- Turns two gripper fingers at once from one air piston. 1,500 a year; the shop cannot nitride.
- Datum: its lower end face, with the fingers upright. It moves 15.7 mm up and 0.5 mm down from there.
- Pinions on both sides, axes 15 mm from the rack's axis and 42.2 mm up: module 1, 20 teeth, 20°, 12 mm wide. A pinion tooth points straight at the rack.
- It slides in a greased 14 mm bore that ends blind at 61.7 mm.
- The piston has a socket 11 mm across and 3.5 mm deep, with a 5.3 mm bolt hole that must be sealed. A 2 mm rubber washer with an 11 mm hole lies on the piston.
- Air must pass along the rack to the pinions.
- Worst load: 563 N on one pinion alone.

With pinions of 10 mm pitch radius, the pitch lines lie 5 mm either side of the axis. A round bar of 13.93 mm slides in the bore, and flats 12 mm apart form the tooth tips. The flats run the whole length and give the air its way.

Nine gaps a side cover the travel. The second from the top faces the pinion when upright, the seventh at full stroke. The length of 45.35 mm then stops 0.65 mm short of the bore's end.

Turned 16MnCr5 is toothed, case hardened 0.3 mm deep and ground between centres. The teeth keep a tough core for the one-sided load.

The neck, 10.96 mm across and 5.5 mm long, fills the socket and traps the washer. A 9.4 mm step at its end seats an O-ring round the M5 bolt thread. The tip has a 20° slope, so that it does not dig into the bore when the rack leans.

The model, in build123d:

```python
"""Rack."""

from math import pi, radians, tan
from build123d import *

EDGE = 0.3  # edge break and lead-in of seats
RAMP_ANGLE = 20  # slope of the tip, from the rack's axis
RAMP_TAPER = 2 * tan(radians(RAMP_ANGLE))  # on the diameter, for each mm of length
DRILL_POINT, CENTRE_ANGLE = 140, 60
SINK = 0.6  # a tapped hole's mouth is this much wider than its thread
M5 = (5, 0.8, 4.2)
PIVOT_X, PIVOT_Z = 15, 61.5
BORE_TOP = 40.5
GUIDE_D = 14
MODULE, TEETH, PRESSURE_ANGLE = 1, 20, 20
BACKLASH = 0.05  # off the pinion's teeth and off the rack's
ADDENDUM = MODULE
DEDENDUM = 1.25 * MODULE
PITCH_R, TOOTH_PITCH = MODULE * TEETH / 2, pi * MODULE
OPEN_ANGLE = 90
MM_PER_DEGREE = radians(PITCH_R)
OPEN_STROKE = OPEN_ANGLE * MM_PER_DEGREE
PISTON_H = 10
SOCKET_D = 11
SOCKET_DEPTH = 3.5
BOLT_GLAND_D, BOLT_GLAND_W = 9.4, 1.4  # a step on the rack's neck, which the socket closes on the other two sides
BUMPER_T = 2
PISTON_Z = BORE_TOP - OPEN_STROKE - BUMPER_T - PISTON_H
RACK_D = GUIDE_D - 0.07
RACK_PITCH_X = PIVOT_X - PITCH_R
RACK_FLAT_X = RACK_PITCH_X + ADDENDUM  # the flats let the gear room breathe
RACK_Z = PISTON_Z + PISTON_H - SOCKET_DEPTH
RACK_L = PIVOT_Z + TOOTH_PITCH - RACK_Z
RACK_GAPS = 9
NECK_D, NECK_L = SOCKET_D - 0.04, SOCKET_DEPTH + BUMPER_T
RACK_THREAD, RACK_DRILL = 11, 13.5
RACK_RAMP = 1  # the tip meets its guide with a slope
RACK_CENTRE_D, RACK_CENTRE_MOUTH, RACK_CENTRE_DEPTH = 1.6, 3.35, 3.4  # DIN 332 A, for grinding between centres
UP = (Align.CENTER, Align.CENTER, Align.MIN)


def cone_height(d, angle=DRILL_POINT):
    return d / 2 / tan(radians(angle / 2))


def half_section(*corners):
    """Half the section of a round shape about Z, through (diameter, z) corners."""
    with BuildSketch(Plane.XZ) as section:
        Polygon(*[(d / 2, z) for d, z in corners], align=None)
    return section.sketch


def rims(builder, *circles):
    """The round edges about Z at these (diameter, z)."""
    return [edge for edge in builder.edges().filter_by(GeomType.CIRCLE)
            if any(abs(2 * edge.radius - d) < 1e-4 and (edge.arc_center - Vector(0, 0, z)).length < 1e-4 for d, z in circles)]


def tapped_hole(thread, thread_depth, drill_depth, sink=SINK, angle=90):
    """The room of a countersunk, tapped hole that runs down from the origin."""
    major, _, core = thread
    with BuildPart() as hole:
        revolve(half_section((0, 0), (major + sink, 0), (major, -cone_height(sink, angle)), (major, -thread_depth),
                             (core, -thread_depth), (core, -drill_depth), (0, -drill_depth - cone_height(core))), Axis.Z)
    return hole.part


slope = tan(radians(PRESSURE_ANGLE))
half_gap = TOOTH_PITCH / 4 + BACKLASH / 2
root_x, root_half = RACK_PITCH_X - DEDENDUM, half_gap - DEDENDUM * slope
tip_half = half_gap + ADDENDUM * slope
with BuildPart() as rack:
    revolve(half_section(
        (0, 0), (BOLT_GLAND_D, 0), (BOLT_GLAND_D, BOLT_GLAND_W), (NECK_D, BOLT_GLAND_W), (NECK_D, NECK_L), (RACK_D, NECK_L),
        (RACK_D, RACK_L - RACK_RAMP), (RACK_D - RACK_RAMP * RAMP_TAPER, RACK_L), (0, RACK_L)), Axis.Z)
    chamfer(rims(rack, (BOLT_GLAND_D, 0)), EDGE)
    with GridLocations(2 * RACK_FLAT_X + RACK_D, 0, 2, 1):
        Box(RACK_D, RACK_D, RACK_L, align=UP, mode=Mode.SUBTRACT)
    with BuildSketch(Plane.XZ):
        with Locations(*[(0, RACK_L - k * TOOTH_PITCH) for k in range(RACK_GAPS)]):
            Polygon((root_x, -root_half), (RACK_FLAT_X, -tip_half), (RACK_FLAT_X, tip_half), (root_x, root_half), align=None)
        mirror(about=Plane.YZ)
    extrude(amount=RACK_D, both=True, mode=Mode.SUBTRACT)
    # A centre at each end
    add(tapped_hole(M5, RACK_THREAD, RACK_DRILL, angle=CENTRE_ANGLE), rotation=(180, 0, 0), mode=Mode.SUBTRACT)
    with Locations((0, 0, RACK_L)):
        CounterSinkHole(RACK_CENTRE_D / 2, RACK_CENTRE_MOUTH / 2, RACK_CENTRE_DEPTH, CENTRE_ANGLE)

result = rack.part
```
